- Lower right leg of a two-wheeled robot. Origin: knee axis in the leg's middle plane; x to the wheel axle, y rearward; "out" is away from the robot.
- Knee: 15 mm pressed pin. Bearings start 13.5 mm each side of the plane. The upper leg's cheeks start at 16 mm, with 24 mm radius, and fold from 10 to 138°. On the inner cheek lies a 1.5 mm lead cover: it comes to 14.5 mm from the plane and reaches 30 mm from the knee's axis.
- A 12 mm thick rod pulls on a 10 mm pin, 30 mm from the knee, 164° from x toward the rear, with up to 6.1 kN.
- Wheel drive: 100 mm drum at x = 300, its back 9 mm inward, eight M3 on a 94 mm circle. On its back are a 70 mm circuit board and, round it, an 84 x 1.5 mm O-ring.
- A 6 mm lead runs to it, with a plug 24 x 15.5 x 6.4 mm and a rubber seal block 6 x 10 x 8.7 mm. A cover closes the inner side at 15 mm inward.
- Two rubber pads, 18 x 18 x 12 mm: one meets the upper leg at 135° and stops the fold by 138°, one takes the floor when kneeling. The upper leg's flat stop face passes 3 mm ahead of the line from hip to knee at 43 mm from the knee, and 14 mm ahead at 78 mm. Between the cheeks it runs on toward the knee, to 31.5 mm from it on the outer side and 34.5 mm on the inner.
- The wheel runs 46 mm out and may carry 337 N.
- 60 a year, for wet sites.

The wheel stands 46 mm to the side, so it twists the limb with up to 337 x 0.046 = 15.5 N m. I make it one piece of 7075-T6, from the rod's ear to the drive's seat, with a stem 30 mm wide and 22 mm thick, solid but for the lead's way, which is up to 8.7 mm deep. That is heavier than strength alone needs, but a twisting leg would steer the wheel.

The ear is a fork with a 13 mm slot, so the rod's pin is held at both ends. The shoulders follow the upper leg's cheeks at 24.8 mm radius, a gap of 0.8 mm. Each pad is sunk 7.5 mm and stands 4.5 mm proud, with 1.2 mm round it to bulge.

A 6 mm ring holds the drive from behind, with its screw heads sunk 3 mm. The lead lies in a 7 mm groove that narrows to 5.4 mm over 20 mm and grips the jacket.

It is milled from plate: skin and knee bores first, then the cover's seat.

The part in CadQuery (millimetres):

```python
"""Right shank. It is drawn as the left one, with z outward, and then mirrored: in the result z points inward."""

import math
import cadquery as cq

LINK = 300  # thigh and shank, axis to axis
LEFT, RIGHT = SIDES = (1, -1)
PITCH = {3: 0.5, 4: 0.7, 5: 0.8, 6: 1.0}
CLEAR = {3: 3.4, 4: 4.5, 5: 5.5, 6: 6.6}
HEAD_ROOM = {3: 6.2, 4: 7.6, 5: 9.5}
NEEDLE_PRESS = 0.03
LEAD = 0.5  # lead-in chamfer
CASE_R = 50
REAR_R, REAR_COUNT = 47, 8  # M3
CAP_RIM = 3
LEAD_D = 6
JACKET_SQUEEZE = 0.6
THIGH_HALF = 27
NOSE_R = 24
THIGH_FRONT = [(257, -3, 12), (222, -14, 60), (40, -29, 0)]
FORK_HALF = 16
LEAD_COVER_T = 1.5
LEAD_COVER_PLAY = 0.4
LEVER, LEVER_ANGLE = 30, 164  # parallelogram
EAR_R = 11
ROD_T = 12
ROD_PLAY = 0.5
ROD_NEEDLE = (10, 14, 10)
KNEE_BEARING = (15, 35, 11)
KNEE_GAP = 0.5
BUFFER, BUFFER_CORNER, BUFFER_PROUD, BUFFER_ROOM = (18, 12), 3, 4.5, 1.2  # a square pad of 90 Shore A, sunk into the shank with room to bulge
BUFFER_TOUCH, BUFFER_AT = 135, 4  # it meets the thigh's stop face at this bend, with its middle so far from the corner THIGH_FRONT[0] toward the knee, where that face runs on
SHANK_HALF, SHANK_HEAD_R, SHANK_SPLIT, SHANK_CORNER = 13, 17, -15, 6.5  # the tongue in the fork; the cover's seat; inside corners
STEM_X, STEM_HALF, STEM_OUT, STEM_IN, STEM_EDGE, COVER_EDGE, CROWN_R = 205, 15, 7, -21.5, 10, 5, 200
LIMB_ROWS = [  # x; front, rear, outer and inner face; radii of the front ridge, the rear ridge and the inner edges; the inner face's crown
    (-10, -32, 53, 24, -23.6, 2, 4, 2, 4000), (40, -25.5, 39.5, 22, -23.4, 2.5, 5, 2.5, 2500), (105, -18.5, 22.5, 14.5, -22.5, 4.5, 7.5, 4, 500),
    (160, -15.5, 16, 9, -21.7, 8, 9.5, COVER_EDGE, 220), *[(x, -STEM_HALF, STEM_HALF, STEM_OUT, STEM_IN, STEM_EDGE, STEM_EDGE, COVER_EDGE, CROWN_R) for x in (198, STEM_X)],
]  # fmt: skip
HUB_R, HUB_FLARE = 53, 75  # the limb widens into the wheel drive's dome
SHOULDER_R, SHOULDER_ENDS, SHOULDER_EDGE = NOSE_R + 0.8, (21, 62), 2  # the shoulders follow the fork's cheeks from one end of the bend to the other
KNEE_HOOD_R = 29.5
KNEE_HOOD_FROM = 296
KNEE_HOOD_FLOOR = -11.5
ROD_SLOT_FLOOR, ROD_SLOT_END = 9, 24  # from the knee's axis, across and along the buffer's seat
HEEL_TILT, HEEL_AT = 18, 32  # the back lies level when the robot kneels, on a second buffer
SHANK_BAYS = [([(32, -6), (54, -17), (70, -17), (70, 26), (50, 31), (32, 17)], 15), ([(78, -16.5), (116, -13), (116, 15), (78, 24)], 9)]  # corners, floor
LEAD_WAY, LEAD_PINCH = (60, 7, 7.5), (124, 144)  # start, width and depth of the lead's groove; where it grips the jacket
FOOT_RING_T = 6
FOOT_BORE_R = 40.5
FOOT_PLUG, FOOT_PLUG_X, FOOT_PLUG_POCKET = (24, 15.5, 6.4), 226, (30, 16)
FOOT_SEAL = (6, 10, 8.7)
FOOT_SEAL_X = 207
FOOT_WAY = (200, 247)
FOOT_RING_SCREWS = [(LINK + t * REAR_R * math.sqrt(0.5), s * REAR_R * math.sqrt(0.5)) for t in SIDES for s in SIDES]
SHANK_SCREWS = [(32, 25), (74, -12), (134, 9), (198, 9), (198, -9), *FOOT_RING_SCREWS]
DRIVE_CLOCK = 180 + 180 / REAR_COUNT


def cos(degrees):
    return math.cos(math.radians(degrees))


def sin(degrees):
    return math.sin(math.radians(degrees))


def polar(radius, degrees):
    return radius * cos(degrees), radius * sin(degrees)


def turn(degrees):
    return cq.Location((0, 0, 0), (0, 0, 1), degrees)


def facing(at, way, across):
    """A place whose z points that way."""
    return cq.Location(cq.Plane(at, across, way))


def along(place, distance):
    return (place * cq.Location((distance, 0, 0))).toTuple()[0][:2]


def rounded(wire, corners):
    """The outline with a radius at each corner (x, y, radius)."""
    face = cq.Face.makeFromWires(wire)
    for x, y, radius in corners:
        corner = min(face.Vertices(), key=lambda v: math.hypot(v.X - x, v.Y - y))
        face = face.fillet2D(radius, [corner])
    return face.outerWire()


def revolved(corners):
    """A round piece about z from its (radius, z) corners."""
    return cq.Workplane("XZ").polyline(corners).close().revolve(360, (0, 0, 0), (0, 1, 0))


def seat_bore(d, half, lead=LEAD):
    """A bore right through, with a lead-in at both ends."""
    r = d / 2
    return revolved([(0, -half), (r + lead, -half), (r, lead - half), (r, half - lead), (r + lead, half), (0, half)])


def tapped_hole(d, depth):
    """A blind thread, drilled three pitches deeper."""
    core, end = (d - PITCH[d]) / 2, depth + 3 * PITCH[d]
    return revolved([(0, 0), (d / 2, 0), (d / 2, depth), (core, depth), (core, end), (0, end + 0.6 * core)])


def race(size):
    return size[0] + (size[1] - size[0]) * 0.32


KNEE_INSIDE = SHANK_HALF + KNEE_GAP
STOP_TILT = math.degrees(math.atan2(*(THIGH_FRONT[0][k] - THIGH_FRONT[1][k] for k in (1, 0))))
STOP_FACE = cq.Location((*THIGH_FRONT[0][:2], 0)) * turn(STOP_TILT)
SHANK_SLOT_HALF = ROD_T / 2 + ROD_PLAY
LEVER_EYE = polar(LEVER, LEVER_ANGLE)
BUFFER_SINK = BUFFER[1] - BUFFER_PROUD
BUFFER_FACE = turn(BUFFER_TOUCH) * cq.Location((-LINK, 0, 0)) * STOP_FACE * facing((BUFFER_AT, -BUFFER_PROUD, 0), (0, 1, 0), (-1, 0, 0))
BUFFER_WAY = BUFFER_TOUCH + STOP_TILT + 90  # where the buffer's face looks, and how far it lies from the knee's axis
BUFFER_HEIGHT = sum(a * b for a, b in zip(along(BUFFER_FACE, 0), polar(1, BUFFER_WAY)))
HEEL_WAY, HEEL_HEIGHT = HEEL_TILT + 90, LEVER * sin(LEVER_ANGLE - HEEL_TILT) + EAR_R
HEEL_FACE = turn(HEEL_TILT) * facing((HEEL_AT, HEEL_HEIGHT, 0), (0, 1, 0), (1, 0, 0))
BUFFER_SEATS = [face * cq.Location((0, 0, -BUFFER_SINK)) for face in (BUFFER_FACE, HEEL_FACE)]
ROD_SLOT = turn(BUFFER_TOUCH + STOP_TILT) * facing((0, -ROD_SLOT_FLOOR, 0), (0, 1, 0), (-1, 0, 0))
DRIVE_SINK, DRIVE_SEAT_R = FOOT_RING_T - CAP_RIM, CASE_R + 0.3


def limb_section(front, rear, outer, inner, front_ridge, rear_ridge, edge, crown):
    drop = lambda y: inner + crown - math.sqrt(crown**2 - y**2)
    section = (
        cq.Workplane("XY")
        .moveTo(front, drop(front))
        .lineTo(front, outer)
        .lineTo(rear, outer)
        .lineTo(rear, drop(rear))
        .threePointArc((0, inner), (front, drop(front)))
        .close()
        .val()
    )
    return rounded(section, [(front, outer, front_ridge), (rear, outer, rear_ridge), (front, inner, edge), (rear, inner, edge)])


def foot():
    """The end of the stem, flaring into the hub."""
    swing = math.degrees(math.asin((STEM_HALF + HUB_FLARE) / (HUB_R + HUB_FLARE)))
    flare_x, flare_y = LINK - (HUB_R + HUB_FLARE) * cos(swing), STEM_HALF + HUB_FLARE
    dx, dy = polar(HUB_FLARE, -(90 + swing) / 2)
    joint_x, joint_y = LINK - HUB_R * cos(swing), HUB_R * sin(swing)
    return (
        cq.Workplane("XY", origin=(0, 0, STEM_IN))
        .moveTo(STEM_X, STEM_HALF)
        .lineTo(flare_x, STEM_HALF)
        .threePointArc((flare_x + dx, flare_y + dy), (joint_x, joint_y))
        .threePointArc((LINK + HUB_R, 0), (joint_x, -joint_y))
        .threePointArc((flare_x + dx, -flare_y - dy), (flare_x, -STEM_HALF))
        .lineTo(STEM_X, -STEM_HALF)
        .close()
        .extrude(STEM_OUT - STEM_IN)
        .faces(">Z")
        .edges("not <X")
        .fillet(STEM_EDGE)
    )


def limb():
    """The skin of the shank, from above the knee to the hub."""
    sections = [limb_section(*row).moved(facing((x, 0, 0), (1, 0, 0), (0, 1, 0))) for x, *row in LIMB_ROWS]
    return foot().union(cq.Workplane(obj=cq.Solid.makeLoft(sections)))


def crossing(way, height, other_way, other_height):
    """Where two lines meet, each given by the angle of its normal and its distance from the knee's axis."""
    t = (other_height - height * cos(other_way - way)) / sin(other_way - way)
    return height * cos(way) - t * sin(way), height * sin(way) + t * cos(way)


def seat_angle(radius):
    """Where a circle about the knee meets the buffer's face."""
    return BUFFER_WAY + math.degrees(math.acos(BUFFER_HEIGHT / radius))


def below_knee(start):
    """From a start on the back round all that lies below, up to the buffer's face."""
    return (
        cq.Workplane("XY")
        .moveTo(*start)
        .lineTo(*along(HEEL_FACE, HUB_R))
        .lineTo(LINK + 2 * HUB_R, 2 * HUB_R)
        .lineTo(LINK + 2 * HUB_R, -2 * HUB_R)
        .lineTo(*along(BUFFER_FACE, HUB_R))
    )


def add_hood(path):
    """Leads the outline on from the buffer's face round the hood."""
    begin = seat_angle(KNEE_HOOD_R)
    return path.lineTo(*polar(KNEE_HOOD_R, begin)).threePointArc(polar(KNEE_HOOD_R, (begin + KNEE_HOOD_FROM) / 2), polar(KNEE_HOOD_R, KNEE_HOOD_FROM))


def knee_outline(hooded):
    """Ear, head, back and buffer's seat, and all that lies below them; with or without the hood."""
    lean = LEVER_ANGLE + math.degrees(math.acos((SHANK_HEAD_R - EAR_R) / LEVER))
    on_ear = lambda angle: tuple(a + b for a, b in zip(LEVER_EYE, polar(EAR_R, angle)))
    path = below_knee(on_ear(HEEL_WAY))
    head_from = KNEE_HOOD_FROM if hooded else seat_angle(SHANK_HEAD_R)
    hollows = [polar(SHANK_HEAD_R, head_from)]
    if hooded:
        path = add_hood(path)
        hollows.append(polar(KNEE_HOOD_R, seat_angle(KNEE_HOOD_R)))
    plan = (
        path.lineTo(*polar(SHANK_HEAD_R, head_from))
        .threePointArc(polar(SHANK_HEAD_R, (head_from + lean) / 2), polar(SHANK_HEAD_R, lean))
        .lineTo(*on_ear(lean))
        .threePointArc(on_ear((lean + HEEL_WAY) / 2), on_ear(HEEL_WAY))
        .close()
        .val()
    )
    return rounded(plan, [(*spot, SHANK_CORNER) for spot in hollows])


def shoulder(hooded):
    """The plan of what stands beside the tongue, clear of the fork's cheek, with its corners rounded."""
    first, last = SHOULDER_ENDS
    back = crossing(HEEL_WAY, HEEL_HEIGHT, last, SHOULDER_R)
    path = below_knee(back)
    if hooded:
        first = KNEE_HOOD_FROM - 360
        path = add_hood(path)
        corners = [(*polar(r, KNEE_HOOD_FROM), SHOULDER_EDGE) for r in (KNEE_HOOD_R, SHOULDER_R)]
        corners.append((*polar(KNEE_HOOD_R, seat_angle(KNEE_HOOD_R)), SHANK_CORNER))
    else:
        front = crossing(BUFFER_WAY, BUFFER_HEIGHT, first, SHOULDER_R)
        path = path.lineTo(*front)
        corners = [(*front, SHOULDER_EDGE)]
    plan = (
        path.lineTo(*polar(SHOULDER_R, first))
        .threePointArc(polar(SHOULDER_R, (first + last) / 2), polar(SHOULDER_R, last))
        .close()
        .val()
    )
    return rounded(plan, [(*back, SHOULDER_EDGE), *corners])


def storey(plan, low, high):
    return cq.Workplane(obj=cq.Solid.extrudeLinear(plan.moved(cq.Location((0, 0, low))), [], cq.Vector(0, 0, high - low)))


def on_split(x=0, y=0):
    """A workplane on the cover's seat."""
    return cq.Workplane("XY", origin=(x, y, SHANK_SPLIT))


def make_left_shank():
    """One limb from the rod's ear to the wheel drive's seat. The stem is solid but for the lead's way, and so stiff against the wheel's twist."""
    storeys = (
        storey(shoulder(True), SHANK_SPLIT, -SHANK_HALF)
        .union(storey(knee_outline(True), -SHANK_HALF, KNEE_HOOD_FLOOR))
        .union(storey(knee_outline(False), KNEE_HOOD_FLOOR, SHANK_HALF))
        .union(storey(shoulder(False), SHANK_HALF, THIGH_HALF))
    )
    tongue = cq.Workplane("XY").box(2 * LEVER, 2 * SHOULDER_R + EAR_R, 2 * SHANK_HALF).translate((-LEVER, 0, 0))
    shank = limb().union(tongue).intersect(storeys)

    # The thigh's lead cover runs in here, between shank and cover.
    shank = shank.cut(on_split().circle(KNEE_HOOD_R + 1.5).extrude(LEAD_COVER_T - FORK_HALF + LEAD_COVER_PLAY - SHANK_SPLIT))

    # lands for the bearings' inner rings
    shank = shank.union(cq.Workplane("XY", origin=(0, 0, -KNEE_INSIDE)).circle(race(KNEE_BEARING) / 2 - 0.2).extrude(2 * KNEE_INSIDE))
    shank = shank.cut(seat_bore(KNEE_BEARING[0], KNEE_INSIDE))
    shank = shank.cut(seat_bore(ROD_NEEDLE[0] - NEEDLE_PRESS, SHANK_HALF).translate((*LEVER_EYE, 0)))

    rod_slot = cq.Workplane(cq.Plane(ROD_SLOT)).pushPoints([(ROD_SLOT_END - LINK / 2, 0)]).slot2D(LINK, 2 * SHANK_SLOT_HALF).extrude(HUB_R)
    shank = shank.cut(rod_slot)

    room = BUFFER[0] + 2 * BUFFER_ROOM
    pad = cq.Sketch().rect(room, room).vertices().fillet(BUFFER_CORNER + BUFFER_ROOM)
    for seat in BUFFER_SEATS:
        shank = shank.cut(cq.Workplane(cq.Plane(seat)).placeSketch(pad).extrude(BUFFER[1]))

    for corners, floor in SHANK_BAYS:
        bay = cq.Sketch().polygon([*corners, corners[0]]).vertices().fillet(SHANK_CORNER)
        shank = shank.cut(on_split().placeSketch(bay).extrude(floor - SHANK_SPLIT))

    (start, width, deep), (first, last) = LEAD_WAY, LEAD_PINCH
    pinch = ((start + first) / 2, (last + FOOT_SEAL_X) / 2, LEAD_D - JACKET_SQUEEZE)
    for a, b, across in ((start, first, width), (last, FOOT_SEAL_X, width), pinch):
        shank = shank.cut(on_split((a + b) / 2).slot2D(b - a, across).extrude(deep))

    for x, size, depth in ((FOOT_PLUG_X, FOOT_PLUG_POCKET, FOOT_PLUG[2]), (sum(FOOT_WAY) / 2, (FOOT_WAY[1] - FOOT_WAY[0], FOOT_SEAL[1]), FOOT_SEAL[2])):
        pocket = cq.Sketch().rect(*size).vertices().fillet(3)
        shank = shank.cut(on_split(x).placeSketch(pocket).extrude(depth))

    drive_seat = cq.Workplane("XY", origin=(LINK, 0, SHANK_SPLIT + FOOT_RING_T)).circle(DRIVE_SEAT_R).extrude(STEM_OUT - SHANK_SPLIT - FOOT_RING_T)
    shank = shank.cut(drive_seat).cut(on_split(LINK).circle(FOOT_BORE_R).extrude(STEM_OUT - SHANK_SPLIT))

    for d, depth in ((HEAD_ROOM[3], DRIVE_SINK), (CLEAR[3], FOOT_RING_T)):
        shank = shank.cut(on_split(LINK).polarArray(REAR_R, DRIVE_CLOCK, 360, REAR_COUNT).circle(d / 2).extrude(depth))

    thread = tapped_hole(3, FOOT_RING_T)
    for x, y in SHANK_SCREWS:
        shank = shank.cut(thread.translate((x, y, SHANK_SPLIT)))
    return shank


def make_right_shank():
    return make_left_shank().mirror("XY")


result = make_right_shank()
```
